Floor and left wall of an oven's enclosure, 381 deep, 365 wide, 402 high. Datum: outer back-left-bottom corner; x forward, y right, z up (mm). The roof and right wall, one piece, butt on it 36 from the lower-right and upper-left corners.

Screws through the floor: M5 feet x 30/351, y 30/335; back panel x 13, y 92.5/272.5; chamber leg x 67, y 147.5/217.5.

Through the wall: back panel x 13, z 61/341; 1/4 inch hinge bolts x 368.5, z 54/92/347.

Tapping screws ST4.2 that bite in the wall: control housing x 40/150/260, z 27; control panel x 293, z 58/188/318; port cover (32, 298), (32, 328), (164, 313); clips x 110/230, z 228.5.

Grommets for 20 mm holes: x 52, z 213/248/277. Two 12.7 mm pipes, x 105/142, z 313, arrive with the chamber from behind.

Load 40 kg; 600 a year.

The piece is one L of 1.2 mm DC01 sheet, laser cut and folded, then powder coated once the enclosure is welded. One bend joins the floor to most of the left wall, 366 high. A second turns up a 36 mm leg on the right. Both butt seams therefore lie on flat sheet, away from the bends, where they can be ground flush.

The pipes decide the main cut-out. They are already fixed to the chamber when it slides in, so closed holes could not take them. A 16 mm slot runs from the back edge to x 150 and leaves 1.65 mm on each side of a pipe.

Tapping screws that bite in the wall get 3.2 mm pilots; those that pass through get 4.8 mm. The feet need more thread than 1.2 mm of sheet gives, so their holes are 6.4 mm, for M5 clinch nuts. The hinge bolts have 7 mm holes. All holes are cut in the flat, in the same laser run as the outline.

The model, in FreeCAD:

```python
"""Cabinet base. z = 0 is the bench, 12 below the floor's underside, so heights here are 12 more than the brief's."""

import math
import FreeCAD as App
import Part
from FreeCAD import Vector

Y = Vector(0, 1, 0)
Z = Vector(0, 0, 1)
SIDES = (-1, 1)
SHEET = 1.2
BEND = 2 * SHEET  # outside radius
PILOT = 3.2  # for ST4.2 tapping screws
CLEAR = {3: 3.4, 4: 4.5, 4.2: 4.8, 5: 5.5, 6: 6.6, 6.35: 7, 8: 9}
CLINCH_HOLE = {2.5: 4.2, 4: 5.4, 5: 6.4}
FOOT_H = 12
DEPTH, WIDTH, HEIGHT = 381, 365, 402
TOP = FOOT_H + HEIGHT
MID_Z = FOOT_H + HEIGHT / 2
SLEEVE_ENDS = (0.6, DEPTH - 0.6)
SEAM_LEG = 36  # the sleeve's two butt welds lie this far from its corners
FOOT_INSET = 30
FEET = [Vector(x, y, FOOT_H) for x in (FOOT_INSET, DEPTH - FOOT_INSET) for y in (FOOT_INSET, WIDTH - FOOT_INSET)]
AXIS_Y, AXIS_Z = WIDTH / 2, TOP - WIDTH / 2  # common axis of chamber and door
BACK_SCREW_X, BACK_SCREW_OUT, BACK_SCREW_UP = 13, 90, 140
BACK_SCREWS = [(Vector(BACK_SCREW_X, AXIS_Y + a * WIDTH / 2, MID_Z + b * BACK_SCREW_UP), Y * a) for a in SIDES for b in SIDES]
BACK_SCREWS += [(Vector(BACK_SCREW_X, AXIS_Y + s * BACK_SCREW_OUT, FOOT_H), -Z) for s in SIDES]
CHAMBER_L = 300
WALL = 3
LIP_X = 388
CHAMBER_X = LIP_X - CHAMBER_L
CHAMBER_REAR = CHAMBER_X - WALL
PORT_Z = 325
VACUUM_PORT_X = 142
PORT_SLOT = 16
PORT_SCREWS = [Vector(32, 0, PORT_Z - 15), Vector(32, 0, PORT_Z + 15), Vector(164, 0, PORT_Z)]
LEG_PITCH = 70
LEG_SCREW_BACK = 18
LEG_SCREWS = [Vector(CHAMBER_REAR - LEG_SCREW_BACK, AXIS_Y + s * LEG_PITCH / 2, FOOT_H) for s in SIDES]
GROMMET_HOLE = 20
GROMMETS = [Vector(52, 0, z) for z in (225, 260, 289)]
DOOR_GAP = 7
HINGE_X, HINGE_PITCH = DEPTH + DOOR_GAP / 2, 293
HINGE_ZS = [AXIS_Z + s * HINGE_PITCH / 2 for s in SIDES]
BOLT_D = 6.35
BOLT_OUT = 16
BOLT_PITCH = 38.1
CABINET_BOLTS = [Vector(HINGE_X - BOLT_OUT, 0, z + s * BOLT_PITCH / 2) for z in HINGE_ZS for s in SIDES]
HOUSING_D = 349
RECESS = 24
PANEL_X = HOUSING_D - RECESS
PANEL_FLANGES = (20, 40)  # of the control panel; the second is screwed to this wall
HOUSING_SCREW_XS, HOUSING_SCREW_EDGE = (40, 150, 260), 27
HOUSING_SCREWS = [Vector(x, 0, z) for x in HOUSING_SCREW_XS for z in (FOOT_H + HOUSING_SCREW_EDGE, TOP - HOUSING_SCREW_EDGE)]
PANEL_SCREW_ZS, PANEL_SCREW_EDGE = (70, 200, 330), 8
WALL_SCREWS = [Vector(PANEL_X - PANEL_FLANGES[1] + PANEL_SCREW_EDGE, 0, z) for z in PANEL_SCREW_ZS]
LEAD_CLIPS = [Vector(x, 0, 250) for x in (110, 230)]
LEAD_CLIP_REACH = 9.5
LEAD_CLIP_SCREWS = [p - Z * LEAD_CLIP_REACH for p in LEAD_CLIPS]


def holes(points, way, d, depth=5):
    """Cylinders to cut, reaching depth to either side of the points."""
    return [Part.makeCylinder(d / 2, 2 * depth, p - way * depth, way) for p in points]


def sleeve_half(z, inside, short_y, long_y):
    """Roof or floor with most of one side and a short leg of the other."""
    across = Y if short_y > long_y else -Y
    corner = Vector(SLEEVE_ENDS[0], long_y, z)

    def at(u, v):
        return corner + across * u + inside * v

    def line(a, b):
        return Part.LineSegment(at(*a), at(*b)).toShape()

    def arc(a, b, c):
        return Part.Arc(at(*a), at(*b), at(*c)).toShape()

    long_leg = HEIGHT - SEAM_LEG
    far = WIDTH - BEND
    outer = BEND - BEND * math.sqrt(0.5)  # middles of the bends
    inner = BEND - (BEND - SHEET) * math.sqrt(0.5)
    profile = Part.Wire([
        line((0, long_leg), (0, BEND)),
        arc((0, BEND), (outer, outer), (BEND, 0)),
        line((BEND, 0), (far, 0)),
        arc((far, 0), (WIDTH - outer, outer), (WIDTH, BEND)),
        line((WIDTH, BEND), (WIDTH, SEAM_LEG)),
        line((WIDTH, SEAM_LEG), (WIDTH - SHEET, SEAM_LEG)),
        line((WIDTH - SHEET, SEAM_LEG), (WIDTH - SHEET, BEND)),
        arc((WIDTH - SHEET, BEND), (WIDTH - inner, inner), (far, SHEET)),
        line((far, SHEET), (BEND, SHEET)),
        arc((BEND, SHEET), (inner, inner), (SHEET, BEND)),
        line((SHEET, BEND), (SHEET, long_leg)),
        line((SHEET, long_leg), (0, long_leg)),
    ])
    half = Part.Face(profile).extrude(Vector(SLEEVE_ENDS[1] - SLEEVE_ENDS[0], 0, 0))

    cuts = []
    for point, way in BACK_SCREWS:
        cuts += holes([point], way, CLEAR[4.2])
    cuts += holes(HOUSING_SCREWS, Y, PILOT)
    cuts += holes(CABINET_BOLTS, Y, CLEAR[BOLT_D])
    return half.cut(cuts)


base = sleeve_half(FOOT_H, Z, WIDTH, 0)
cuts = holes(FEET, Z, CLINCH_HOLE[5])
cuts += holes(LEG_SCREWS, Z, CLEAR[4.2])
cuts += holes([*WALL_SCREWS, *PORT_SCREWS, *LEAD_CLIP_SCREWS], Y, PILOT)
cuts += holes(GROMMETS, Y, GROMMET_HOLE)

r = PORT_SLOT / 2
low_a, low_b = Vector(0, 0, PORT_Z - r), Vector(VACUUM_PORT_X, 0, PORT_Z - r)
high_a, high_b = Vector(0, 0, PORT_Z + r), Vector(VACUUM_PORT_X, 0, PORT_Z + r)
slot = Part.Wire([
    Part.LineSegment(low_a, low_b).toShape(),
    Part.Arc(low_b, Vector(VACUUM_PORT_X + r, 0, PORT_Z), high_b).toShape(),
    Part.LineSegment(high_b, high_a).toShape(),
    Part.Arc(high_a, Vector(-r, 0, PORT_Z), low_a).toShape(),
])
cuts.append(Part.Face(slot).extrude(Y * SHEET))

result = base.cut(cuts)
Part.show(result)
```
